- Packs up a worm gear housing to the height of its wheel, inside a closed camera head.
- Datum: the wheel's upright axis at the floor plate's top face; x points to the worm.
- The housing's foot must sit 16.0 mm above the floor. It spans x = 19 to 59, y = -34 to 27, but is relieved inside x = 30.5.
- The floor plate ends at x = 56.
- A bearing hub, 60 mm across, rises round the axis to 18 mm.
- Two M5 screws at x = 46.5, y = ±12 come up through the floor into the housing. Two 4 mm dowels, fixed in the floor, stand at x = 46.5, y = ±21 and guide it.
- During setting, the housing and its screws shift up to 0.3 mm along x.
- Worm thrust along y: up to 270 N.
- 100 a year, sheltered from rain.

Only the height matters closely here. Flat bar holds 16 mm to a tenth or two, so the tooth contact has to be checked at assembly. If it lies off the middle of the wheel's teeth, a riser that is too thick is skimmed, and one that is too thin gets shims under it, until the contact is central. The riser is a 54 mm length sawn from 24 x 16 mm 6061 bar and drilled in a jig.

It runs from x = 32 to 56. That leaves 2 mm to the hub and ends flush with the floor, under the part of the housing's foot that isn't relieved.

The screw holes are 5.8 mm, so an M5 screw can move 0.4 mm either way and the housing gets its full 0.3 mm of adjustment. The dowels pass through 4.2 mm holes with 0.1 mm of room all round; floor and housing do the locating, so holes drilled in a jig will do.

Once set, friction holds the stack. Two M5 screws at about 4 kN each, with a friction of 0.15, resist 1.2 kN, against 270 N of worm thrust.

CAD program (build123d, mm):

```python
"""Worm riser."""

import math
from build123d import *

CUT = Mode.SUBTRACT
MODULE = 1
TEETH = 60
WORM_PITCH_D = 16
CENTRES = (MODULE * TEETH + WORM_PITCH_D) / 2
BLOCK_SCREWS, BLOCK_DOWELS = ([(CENTRES + 8.5, b * y) for b in (1, -1)] for y in (12, 21))
BLOCK_SCREW_HOLE = 5.8
RISER_H = 16
DOWN = (Align.CENTER, Align.CENTER, Align.MAX)


def top(z):
    return Plane.XY.offset(z)


def outline(on, points, radius=0):
    with BuildSketch(on) as sketch:
        Polygon(*points, align=None)
        if radius:
            fillet(sketch.vertices(), radius)
    return sketch.sketch


def prism(on, points, height, radius=0, mode=Mode.ADD):
    extrude(outline(on, points, radius), amount=abs(height), dir=on.z_dir * math.copysign(1, height), mode=mode)


def block(on, xs, ys, height, radius=0, mode=Mode.ADD):
    prism(on, [(xs[0], ys[0]), (xs[1], ys[0]), (xs[1], ys[1]), (xs[0], ys[1])], height, radius, mode)


def holes(on, spots, d, depth):
    """Holes that go down from a face. A hole of a thread's major diameter is tapped."""
    with Locations(*[on.location * Pos(*spot) for spot in spots]):
        Cylinder(d / 2, depth, align=DOWN, mode=CUT)


with BuildPart() as riser:
    block(Plane.XY, (CENTRES - 6, CENTRES + 18), (-27, 27), RISER_H)
    holes(top(RISER_H), BLOCK_SCREWS, BLOCK_SCREW_HOLE, RISER_H)
    holes(top(RISER_H), BLOCK_DOWELS, 4.2, RISER_H)

result = riser.part
```
